First gear on a 400 W servo motor in a wheel drive. It must turn a 60-tooth gear of module 1 at a third of motor speed, with 40 mm between the axes.

All distances are from the motor's flange, along the shaft.
- Shaft: 14 mm across, ending at 30 mm. Its key is 5 mm wide, lies from 11 to 27 mm, and its top is 9 mm from the shaft's axis.
- The large gear's teeth lie from 33 to 43 mm.
- A steel wall stands at 45 mm.
- Up to 28 mm the shaft turns in a 46 mm bore.

Torque is 1.2 N m rated and 2.4 N m at peak, at 3000 rpm, with many reversals. The gears run in grease in a closed case. The pinion must not creep along the shaft. 800 a year.

A third of 60 teeth is 20, with a root circle of 17.5 mm. The key's top reaches 18 mm across, so the teeth cannot sit over the shaft. They are cut on a solid stub beyond its end instead.

The pinion is 38 mm long and starts 6 mm from the flange. Its bore is 24 mm deep and stops on the shaft's end, which sets its place. The teeth are 12 mm wide and cover the mating gear by 1 mm on each side.

A hub 25 mm across holds an M4 set screw and most of the key. Between hub and teeth the neck is 17 mm, just under the root circle, so the hob can run out. A 6 mm cross hole there ends the slotted keyway. The keyway opens the neck's 1.5 mm wall, but as an open tube it sees only about 75 MPa at peak torque.

16MnCr5 is hobbed, its teeth are case hardened, and the bore is ground.

The model, in build123d:

```python
"""Motor pinion. Too small to take the motor's shaft under its teeth, so it is cut on a stub beyond it. The keyway is slotted into a cross hole in the neck.
z = 0 is the hub's open end, 6 mm from the motor's flange, and Z points away from the motor. MOTOR_AT and PINION_AT are counted from a plane 60 mm along the shaft from the flange."""

from math import acos, cos, pi, radians, sin, tan
from build123d import *

LEAD_IN = 0.5
BACKLASH = 0.08
MODULE = 1
PINION_TEETH = 20
MOTOR_SHAFT_D = 14
MOTOR_SHAFT_L = 30
MOTOR_KEY_W = 5
MOTOR_AT = -60
PINION_AT, PINION_HUB_D, PINION_HUB_L, PINION_NECK_D, PINION_NECK_L, PINION_FACE = -54, 25, 15, 17, 11, 12
PINION_KEYWAY, PINION_KEYWAY_L, PINION_RUN_OUT_D, PINION_SCREW_Z = 9.3, 20.5, 6, 8
PINION_BORE_L = MOTOR_AT + MOTOR_SHAFT_L - PINION_AT  # the pinion stops on the shaft's end
PINION_L = PINION_HUB_L + PINION_NECK_L + PINION_FACE


def tip_d(module, teeth, shift=0):
    return module * (teeth + 2 + 2 * shift)


PINION_SECTION = [(MOTOR_SHAFT_D, 0, LEAD_IN), (PINION_HUB_D, 0, LEAD_IN), (PINION_HUB_D, PINION_HUB_L, 1), (PINION_NECK_D, PINION_HUB_L),
                  (PINION_NECK_D, PINION_L - PINION_FACE), (tip_d(MODULE, PINION_TEETH), PINION_L - PINION_FACE), (tip_d(MODULE, PINION_TEETH), PINION_L, LEAD_IN),
                  (0, PINION_L), (0, PINION_BORE_L), (MOTOR_SHAFT_D, PINION_BORE_L)]
DOWN = (Align.CENTER, Align.CENTER, Align.MAX)


def half_section(corners):
    """A sketch to revolve about Z."""
    with BuildSketch(Plane.XZ) as sketch:
        with BuildLine():
            Polyline(*[(d / 2, z) for d, z, *_ in corners], close=True)
        make_face()
        for d, z, size in (c for c in corners if len(c) == 3):
            corner = sketch.vertices().sort_by_distance((d / 2, z, 0))[0]
            if size > 0:
                chamfer(corner, size)
            else:
                fillet(corner, -size)
    return sketch.sketch


def tooth_outline(module, teeth, shift=0, thinner=BACKLASH, root=None, tip=None):
    """A gear of 20 degrees pressure angle, with a tooth on +X."""
    angle, pitch_r = radians(20), module * teeth / 2
    base = pitch_r * cos(angle)
    root, tip = root or pitch_r + module * (shift - 1.25), tip or pitch_r + module * (shift + 1)
    half = (module * (pi / 2 + 2 * shift * tan(angle)) - thinner) / (2 * pitch_r) + tan(angle) - angle
    start = max(base, root)

    def flank(r, side, k):
        roll = acos(min(base / r, 1))
        turn = 2 * pi * k / teeth + side * (half - tan(roll) + roll)
        return r * cos(turn), r * sin(turn)

    def middle(r, k):
        return r * cos(2 * pi * k / teeth), r * sin(2 * pi * k / teeth)

    edges = []
    for k in range(teeth):
        edges.append(Edge.make_three_point_arc(flank(tip, -1, k), middle(tip, k), flank(tip, 1, k)))
        edges.append(Edge.make_three_point_arc(flank(root, 1, k), middle(root, k + 0.5), flank(root, -1, k + 1)))
        for side in (-1, 1):
            edges.append(Edge.make_three_point_arc(*(flank(r, side, k) for r in (start, (start + tip) / 2, tip))))
            if start > root:
                edges.append(Edge.make_line(flank(root, side, k), flank(start, side, k)))
    return Face(Wire(edges))


def tooth_gaps(module, teeth, shift=0):
    """What the hob takes from a blank."""
    with BuildSketch() as sketch:
        Circle(tip_d(module, teeth, shift) / 2 + module)
        add(tooth_outline(module, teeth, shift, tip=tip_d(module, teeth, shift) / 2 + 0.05 * module), mode=Mode.SUBTRACT)
    return sketch.sketch


def drilled(d, depth):
    """A blind hole, down from each current location."""
    Cylinder(d / 2, depth, align=DOWN, mode=Mode.SUBTRACT)


with BuildPart() as pinion:
    revolve(half_section(PINION_SECTION), Axis.Z)
    Box(PINION_KEYWAY, MOTOR_KEY_W, PINION_KEYWAY_L, align=(Align.MIN, Align.CENTER, Align.MIN), mode=Mode.SUBTRACT)
    with Locations(Location((PINION_NECK_D / 2, 0, PINION_KEYWAY_L), (0, 90, 0))):
        drilled(PINION_RUN_OUT_D, PINION_NECK_D / 2)
    extrude(Plane.XY.offset(PINION_L) * tooth_gaps(MODULE, PINION_TEETH), PINION_FACE + 1, dir=(0, 0, -1), mode=Mode.SUBTRACT)
    with Locations(Location((0, PINION_HUB_D / 2, PINION_SCREW_Z), (-90, 0, 0))):
        drilled(4, PINION_HUB_D / 2)

result = pinion.part
```
